We need a hard cover for the outer segment of a robot finger, 1,500 a year, to hide the metal link and a sensor lead from the bending joint up to a soft fingertip. Measured from the joint's axis, the link is 11.5 mm wide from 4 to 17 mm along the finger and 9 mm beyond; its front face lies 3.5 mm forward and carries a 0.3 mm sensor that the cover must slide over, its back falls from 6.7 to 4.2 mm, and its left flank has an M2 thread 12 mm along and 1.2 mm behind the axis. At the joint the cover passes a fork 11.5 mm wide, a pin end 6.25 mm to the left and a 0.7 mm lead 6.15 mm to the right; the joint bends 89° toward a neighbour whose front edge falls away at 38°, the soft tip starts on a slope from 25 mm (6 mm forward) to 32.5 mm (10 mm behind), and the next finger leaves 20 mm of width.

The cover has to go on over the fingertip end and clear the joint at 89°. I make it a closed tube in PC-ABS; 1,500 a year repay a mould, and the inside draws off a single core.

The front of the mouth climbs at 52°. With the neighbour's 38° this opens 90°, one degree more than the joint uses. Elsewhere the mouth stands 0.3 mm past the axis.

Inside, the tube is about 12.7 mm wide at the mouth, to pass the fork and the pin's end. Beyond 8.5 mm it steps in to 11.8 mm, close round the 11.5 mm link, then tapers slightly for release. The floor lies at least 3.85 mm forward, so it slides over the sensor. A tapering round groove on the right gives the lead its lane.

One countersunk M2 screw in the left flank draws the sleeve against the link. The tapered flank seats flat on the link and swings the mouth 0.21 mm to the right, where a plain wall has only 0.09 mm free at the pin's end and would rub on it by 0.12 mm. So the left wall has a groove inside, 0.3 mm deep and 4 mm wide, centred on the pin and running from the mouth to 3 mm past the axis; it leaves 0.18 mm free and draws off the same core. The far end is cut on the soft tip's slope, so the two surfaces meet along one seam.

The model, in FreeCAD:

```python
"""Finger sleeve."""

import math
import FreeCAD as App
import Part
from FreeCAD import Vector

CLEAR = {1.6: 1.8, 2: 2.3, 2.5: 2.7, 3: 3.4}
SUNK_HEAD = 2.24  # ISO 10642 head, in diameters
SEAM = 0.3  # each cover stops this far short of its joint
WEDGE = 38  # the first link's share of the gap that lets the middle joint close; the sleeve takes the rest of 90
LANE = 6.55
TIP_SEAM = [(-6, 25), (10, 32.5)]
SLEEVE_SCREW = (1.2, 12)
SLEEVE_SCREW_X = 8.05
SLEEVE_ROWS = [(-1, -8.4, 8.4, -5.7, 10.8, (5, 2.9), 1.5), (12, -8.25, 8.25, -5.55, 10.3, (5, 3), 1.5), (24, -8.1, 8.1, -5.4, 9.6, (5, 3.4), 1.5), (34, -7.95, 7.95, -5.25, 8.4, (5, 3.4), 1.5)]
X = Vector(1, 0, 0)
Y = Vector(0, 1, 0)
Z = Vector(0, 0, 1)


def across(corners, along, width):
    """A polygon extruded half the width each way."""
    face = Part.Face(Part.makePolygon(corners + corners[:1]))
    return face.translated(along * (-width / 2)).extrude(along * width)


def sunk_hole(at, along, d, depth, above=0):
    """The seat and hole of a countersunk screw whose face lies at this place."""
    head, neck = SUNK_HEAD * d, CLEAR[d]
    seat = (head - neck) / 2
    entry = Part.makeCone(head / 2 + 0.02 * above, head / 2, above, at - along * above, along)
    sink = Part.makeCone(head / 2, neck / 2, seat, at, along)
    hole = Part.makeCylinder(neck / 2, depth - seat, at + along * seat, along)
    return entry.fuse([sink, hole])


def section(z, x0, x1, y0, y1, fullness, mid):
    """One outline of a loft."""
    x, wide, edges, count = (x0 + x1) / 2, (x1 - x0) / 2, [], 20
    for high, power in zip((y0 - mid, y1 - mid), fullness):
        turns = [k * math.pi / 400 for k in range(401)]
        rise = [abs(math.sin(t)) ** (2 / power) if 0 < k < 400 else 0 for k, t in enumerate(turns)]
        fine = [(x + wide * math.copysign(abs(math.cos(t)) ** (2 / power), math.cos(t)), mid + high * r) for t, r in zip(turns, rise)]
        run = [0]
        for a, b in zip(fine, fine[1:]):
            run.append(run[-1] + math.dist(a, b))
        points, i = [Vector(*fine[0], z)], 0
        for k in range(1, count):
            s = run[-1] * k / count
            while run[i + 1] <= s:
                i += 1
            t = (s - run[i]) / (run[i + 1] - run[i])
            points.append(Vector(*[a + (b - a) * t for a, b in zip(fine[i], fine[i + 1])], z))
        points.append(Vector(*fine[-1], z))
        way = Vector(0, math.copysign(run[-1] / count, high), 0)
        curve = Part.BSplineCurve()
        curve.interpolate(Points=points, Parameters=[float(k) for k in range(count + 1)], InitialTangent=way, FinalTangent=way * -1)
        edges.append(curve.toShape())
    return Part.Wire(edges)


def even(rows, count):
    """Rows at even steps, on curves that pass through the given ones and never overshoot them."""
    flat = [(*r[:5], *r[5], r[6]) for r in rows]
    steps = [math.hypot(b[0] - a[0], max(abs(v - u) for u, v in zip(a[1:5], b[1:5]))) for a, b in zip(flat, flat[1:])]
    rates = [[(v - u) / h for u, v in zip(a, b)] for a, b, h in zip(flat, flat[1:], steps)]
    slopes = [rates[0], *([2 * p * q / (p + q) if p * q > 0 else 0 for p, q in zip(a, b)] for a, b in zip(rates, rates[1:])), rates[-1]]
    out = []
    for i in range(count):
        s, k = i * sum(steps) / (count - 1), 0
        while k < len(steps) - 1 and s > steps[k]:
            s, k = s - steps[k], k + 1
        t, h = s / steps[k], steps[k]
        r = [(1 + 2 * t) * (1 - t) ** 2 * a + t * (1 - t) ** 2 * h * p + t * t * (3 - 2 * t) * b + t * t * (t - 1) * h * q for a, b, p, q in zip(flat[k], flat[k + 1], slopes[k], slopes[k + 1])]
        out.append((*r[:5], (r[5], r[6]), r[7]))
    return out


def body(rows, count=12):
    """A smooth solid along Z through the rows."""
    return Part.makeLoft([section(*row) for row in even(rows, count)], True, False, False, 8)


def arch(z, flank, roof):
    """The room in a finger's cover: both flanks run up through these points, and an arched roof joins them."""
    points = [Vector(-x, y, z) for x, y in reversed(flank)] + [Vector(x, y, z) for x, y in flank]
    edges = [Part.LineSegment(a, b).toShape() for a, b in zip(points, points[1:])]
    edges.append(Part.Arc(points[-1], Vector(0, roof, z), points[0]).toShape())
    return Part.Wire(edges)


def sleeve_mouth():
    """All that lies before the sleeve's mouth."""
    return [(-10, -10), (15, -10), (15, SEAM), (0, SEAM), (-10, SEAM + 10 * math.tan(math.radians(90 - WEDGE)))]


def sleeve_form():
    (y0, z0), (y1, z1) = TIP_SEAM
    form = body(SLEEVE_ROWS, count=6)
    form = form.cut(across([Vector(0, y, z) for y, z in sleeve_mouth()], X, 30))
    tip = [(y0, z0), (y1, z1), (y1 + 5, z1), (y1 + 5, 50), (y0, 50)]
    return form.cut(across([Vector(0, y, z) for y, z in tip], X, 30))


def sleeve_room():
    """Wide where it passes the first link, then close to the outer link, which the side screw draws it against."""
    mouth, end = (-4.15, 7.6, 9.4), (-3.85, 4.1, 6.4)  # floor, shoulder and roof; the floor passes over the bonded array

    def heights(z):
        return [a + (b - a) * (z + 2) / 36 for a, b in zip(mouth, end)]

    def cut_at(z, half):
        low, shoulder, roof = heights(z)
        return arch(z, [(half, low - 1), (half, shoulder)], roof)

    room = Part.makeLoft([cut_at(*row) for row in ((-2, 6.38), (7.5, 6.25), (8.5, 5.88), (34, 5.6))], True, True)
    # one flat floor from end to end
    under = [(heights(-10)[0], -10), (heights(40)[0], 40), (-10, 40), (-10, -10)]
    room = room.cut(across([Vector(0, y, z) for y, z in under], X, 30))

    lane = Part.makeCone(3 / 2, 2.3 / 2, 36, Vector(LANE - 1.2, 0, -2))  # the lead's lane
    lane.rotate(Vector(LANE - 1.2, 0, 0), Z, 180)  # its seam line lies in the open room
    pin = across([Vector(x, 0, z) for x, z in [(-6.68, -2), (-6, -2), (-6, 3), (-6.61, 3)]], Y, 4)  # room for the pin's end, toward which the screw swings the left wall
    return room.fuse(lane).fuse(pin)


sleeve = sleeve_form()
sleeve = sleeve.cut(sleeve_room())
sleeve = sleeve.cut(sunk_hole(Vector(-SLEEVE_SCREW_X, *SLEEVE_SCREW), X, 2, 4, 1))

result = sleeve
Part.show(result)
```
